- Joins a travelling tower's two posts to the flat steel arm by which a belt pulls the tower. One design must fit both towers of the machine.
- Datum: the posts' inner face, the arm's underside, and the middle of the 330 mm tower. The tower with three slots is only 310 mm wide: from the same datum it ends at -165 and +145 mm.
- M6 nuts sit in upright slots in the posts, at -145, -105, +105 and +145 mm on one tower and at -145, -105 and +115 mm on the other.
- The arm lies level and has M5 threads 35 mm inboard of the posts, at ±105 and ±145 mm.
- A fixed panel's edge passes 16 mm below the arm's underside, from 50 mm inboard onward. Two screws in it, 70 mm inboard, end 13 mm below the arm's underside.
- Load: 250 N along the travel, either way, 112 mm inboard of the posts.
- Indoor use, in view.
- 400 a year.

Two flat faces at right angles are wanted, one against the posts and one under the arm, so stock angle does the job with a saw cut and a drilling jig. I take 80 x 80 x 6 mm in 6063, bought anodised, and cut it to the wider tower's 330 mm. On the other tower it stands 20 mm past the post, flush with the arm.

The belt's pull twists the joint by 250 N x 112 mm = 28 N m. The outermost post screws are at least 260 mm apart, so they see only about 110 N from it.

The level leg lies under the arm. Being 6 mm thick, it leaves 10 mm over the panel's edge and 7 mm over the panel's two screws. It has four 5.5 mm holes for the arm's screws. The hanging leg has five 6.6 mm holes, 55 mm below the top face: the slots of both towers together. The holes at 105 and 115 mm leave 3.4 mm of metal between them, which is acceptable because each tower uses only one of the two.

The part in OpenSCAD (millimetres):

```openscad
// Arm angle, stood on end: Z runs along the travel from the datum's middle, X inboard from the posts, and Y down from the arm's underside.

$fn = 96;
eps = 0.1;

NEAR = -1;
FAR = 1;
CLEAR_5 = 5.5;
CLEAR_6 = 6.6;

CELL = 40;
HALF = CELL / 2;
CORES = [-HALF, HALF];
SLIM = 60;  // profile 40 x 60, with one slot in each face
TOWER_X = -350;
TOWER_W = 330;
TOWER_MID = TOWER_X + TOWER_W / 2;
POST_XS = [TOWER_X + CELL, TOWER_X + TOWER_W - CELL];
STIFFENER_X = POST_XS[1] - CELL;  // fore face of the rear posts
SLIM_X = STIFFENER_X + SLIM / 2;  // the far tower's rear post is the slim one
NEAR_SLOT_XS = [for (x = POST_XS, c = CORES) x + c];
FAR_SLOT_XS = [for (c = CORES) POST_XS[0] + c, SLIM_X];
ANGLE = 80;
ANGLE_T = 6;
ANGLE_POST_HOLE = 55;
ANGLE_ARM_HOLE = 35;
ARM_SCREW_XS = [for (x = NEAR_SLOT_XS) x - TOWER_MID];
// the angle is drilled to fit either tower
ANGLE_SCREWS = [
    for (x = NEAR_SLOT_XS) NEAR * (x - TOWER_MID),
    for (x = FAR_SLOT_XS) FAR * (x - TOWER_MID)
];

module through_hole(d) {
    translate([0, 0, -eps])
        cylinder(d = d, h = ANGLE_T + 2 * eps);
}

difference() {
    linear_extrude(height = TOWER_W, center = true)
        polygon([
            [0, 0], [ANGLE, 0], [ANGLE, ANGLE_T],
            [ANGLE_T, ANGLE_T], [ANGLE_T, ANGLE], [0, ANGLE]
        ]);

    for (z = ANGLE_SCREWS)
        translate([0, ANGLE_POST_HOLE, z])
            rotate([0, 90, 0])
                through_hole(CLEAR_6);

    for (z = ARM_SCREW_XS)
        translate([ANGLE_ARM_HOLE, 0, z])
            rotate([-90, 0, 0])
                through_hole(CLEAR_5);
}
```
